- The only upright of a robot's display: it holds the rear edge of a glass pane and hides its driver boards and cables.
- Datum: post axis at the floor plate, x forward, y left, z up. With its 3 mm cap it ends at z = 1700.
- Pane: 9 mm thick, centred on y = 0, from z = 246.5 to 1692.5. It enters from the front, on 2 mm of rubber at its right face; its front glass reaches back to x = −4.
- Boards 18 mm wide lie on the pane's left, x −3 to 15. A removable cover closes that side.
- Foot: two M6 screws from below at (0, −24) and (20, −24).
- Brackets, 24 mm wide, clamp both sides at z = 277 with an M8 bolt at x = −22.5.
- Deck opening: 69.6 x 67.6 mm.
- Load: 50 N sideways at z = 1425, up to 0.78 m in front.
- 200 a year.

A hand on the pane's far edge twists the post more than it bends it: 50 x 0.78 = 39 N m. An open channel would give way, so the section, 68 x 66 mm with 3 mm walls, has two closed chambers. Together, with the web that they share, their torsion constant is about 250,000 mm⁴, and over the 1148 mm above the brackets the post turns by about 0.4 degrees.

Such a constant section calls for an extrusion. The die also gives a rebate for glass, boards and cables, a ledge for the cover's seven M3 screws, and two slit ports that are tapped M6 for the foot. Sawing, drilling and tapping finish it before black powder coating.

The web stands behind the rebate, and the left wall runs on over it. Both brackets therefore press on a closed box, with the M8 hole through its middle. A countersunk hole near the top holds the cap.

The model, in build123d:

```python
"""Post."""

from build123d import *

UP = (0, 0, 1)
DOWN = (0, 0, -1)
FORE = (1, 0, 0)
LEFT = (0, 1, 0)
clear = {3: 3.4, 4: 4.5, 6: 6.6, 8: 9}  # ISO 273 medium clearance holes
sunk_head_d = 6.72  # ISO 10642 M3
height = 1775
floor_z = 69
floor_t = 6
floor_top = floor_z + floor_t
post_l = 68
post_w = 66
post_wall = 3
post_r = 3
cap_t = 3
post_web_x, post_ledge, post_ledge_x, post_shelf_t = -14, 5, 2, 3  # from the post's middle
post_rebate_x = post_web_x + post_wall  # the left wall runs on over the web, and the cover begins there
post_bolt_x = -22.5
post_bolt_z = 352
post_ports, port_d, port_boss, port_slit, port_thread = [(0, -24), (20, -24)], 5, 12, 2.5, 18  # two M6 screws draw the foot on to the floor plate
cover_screw_x = -3.5
cover_screw_zs = range(430, 1750, 215)
cap_screw_drop = 8
glass_t = 4
panel_t = 2
back_t = 3
rubber_t = 2
pane_t = glass_t + panel_t + back_t
jaw_y = pane_t / 2 + rubber_t


def facing(at, way):
    """A place whose z points that way; on a wall, its x lies level."""
    return Plane(origin=at, x_dir=FORE if way[2] else Vector(UP).cross(Vector(way)), z_dir=way).location


post_h = height - cap_t - floor_top
post_void = (post_web_x + post_l / 2 - post_wall, post_w - 2 * post_wall)  # the rear chamber
post_void_x = post_web_x - post_void[0] / 2


def post_section():
    """Two closed chambers, two screw ports for the foot, and a rebate on the left for the glass, the source boards and their cables."""
    front, side, w = post_l / 2, post_w / 2, post_wall
    web = post_rebate_x
    with BuildSketch() as section:
        Polygon((-front, -side), (front, -side), (front, -jaw_y), (web, -jaw_y), (web, side - w - post_ledge),
                (post_ledge_x, side - w - post_ledge), (post_ledge_x, side - w), (web, side - w), (web, side), (-front, side), align=None)
        fillet([v for v in section.vertices() if abs(v.X) == front and abs(v.Y) == side], post_r)
        with Locations((post_void_x, 0)):
            RectangleRounded(*post_void, 1, mode=Mode.SUBTRACT)
        with Locations((web, w - side)):
            RectangleRounded(front - w - web, side - w - jaw_y - post_shelf_t, 1, align=Align.MIN, mode=Mode.SUBTRACT)
        with Locations(*post_ports):
            Circle(port_boss / 2)
            Rectangle(port_boss, port_boss / 2 + w / 2, align=(Align.CENTER, Align.MAX))
            Circle(port_d / 2, mode=Mode.SUBTRACT)
            Rectangle(port_slit, port_boss / 2, align=(Align.CENTER, Align.MIN), mode=Mode.SUBTRACT)
    return section.sketch


with BuildPart() as post:
    extrude(post_section(), post_h, dir=UP)
    with Locations(*[facing((*port, 0), DOWN) for port in post_ports]):
        Hole(3, port_thread)
    with Locations(facing((post_bolt_x, post_w / 2, post_bolt_z - floor_top), LEFT)):
        Hole(clear[8] / 2, post_w)
    with Locations(*[facing((cover_screw_x, post_w / 2 - post_wall, z - floor_top), LEFT) for z in cover_screw_zs]):
        Hole(1.5, post_ledge)
    with Locations(facing((post_void_x, post_w / 2, post_h - cap_screw_drop), LEFT)):
        CounterSinkHole(clear[3] / 2, sunk_head_d / 2, post_wall, 90)

result = post.part
```
